Dust that slips past the filter of our robot vacuum ends in the blower. Please seal the filter's clean side.

Take the middle of the filter's lower edge as zero. Its frame is 120 mm wide, 45.75 mm high and 3 mm broad all round. Behind it, 1.5 mm away once the filter is pushed home, stand a sill along the bottom, 3 mm high with a 0.7 mm cove at its foot, and an upright at each end that covers at least the outer 3 mm. The top edge is sealed by the lid's own gasket.

Suction of up to 4,000 Pa presses the filter toward sill and uprights. Owners lift it out weekly, and the seal must come with it. Fine dust, some damp. 60,000 a year, plus those for spare filters.

The seal only has to follow the sill and the two uprights, so it is a U that is open at the top, where the lid's gasket takes over. It is cut in one piece from 2 mm foam sheet, without joints at the corners. Pushed home, it is squeezed from 2 to 1.5 mm, a quarter of its thickness.

The U is 120 mm wide. Its legs are 2.5 mm broad, so they stay on the 3 mm frame and clear of the air's way. The lower bar runs from 0.7 to 3 mm: it starts above the sill's cove, which would otherwise hold it off, and ends level with the sill.

A flat back lets it be glued to the frame, so it leaves the bin with the filter. Suction helps: a clogged filter is pressed on with up to 0.004 N/mm² × 120 × 45.75 mm² = 22 N.

The part in build123d (millimetres):

```python
"""Filter gasket."""

import math
from build123d import *

WALL = 3.0  # the chassis's floor and the deck
THIN = 2.0  # covers, cases and the bin
DRAFT = 1.0
BASE = 11  # the chassis's underside
FLOOR = BASE + WALL
BIN_BOTTOM, BIN_RIM = FLOOR + 0.05, 62
BIN_FLOOR = BIN_BOTTOM + THIN
FILTER_L = 120
FILTER_FRAME = 3
SILL_COVE = 0.7  # the filter's gasket ends above it


def rect(x0, x1, y0, y1, radius=0):
    with BuildSketch() as outline:
        with Locations(((x0 + x1) / 2, (y0 + y1) / 2)):
            Rectangle(abs(x1 - x0), abs(y1 - y0))
        if radius:
            fillet(outline.vertices(), radius)
    return outline.sketch


def tapered(outline, z0, z1, angle=DRAFT):
    """The outline at z0, narrowing by the draft angle on its way to z1."""
    way = Vector(0, 0, math.copysign(1, z1 - z0))
    solids = [Solid.extrude(Pos(0, 0, z0) * face, way * abs(z1 - z0)) for face in outline.faces()]
    if angle:
        neutral = Plane((0, 0, z0), z_dir=way)
        solids = [s.draft([f for f in s.faces() if abs(f.normal_at().Z) < 0.5], neutral, angle) for s in solids]
    return solids[0] if len(solids) == 1 else Compound(solids)


def pad(outline, z0, z1, angle=DRAFT):
    add(tapered(outline, z0, z1, angle))


FILTER_H = BIN_RIM - BIN_FLOOR - 0.2

with BuildPart() as gasket:  # between the filter and its sill and jambs
    pad(rect(-FILTER_L / 2, FILTER_L / 2, SILL_COVE, FILTER_H, 1) - rect(2.5 - FILTER_L / 2, FILTER_L / 2 - 2.5, FILTER_FRAME, FILTER_H + 5, 1), 0, 2, 0)

result = gasket.part
```
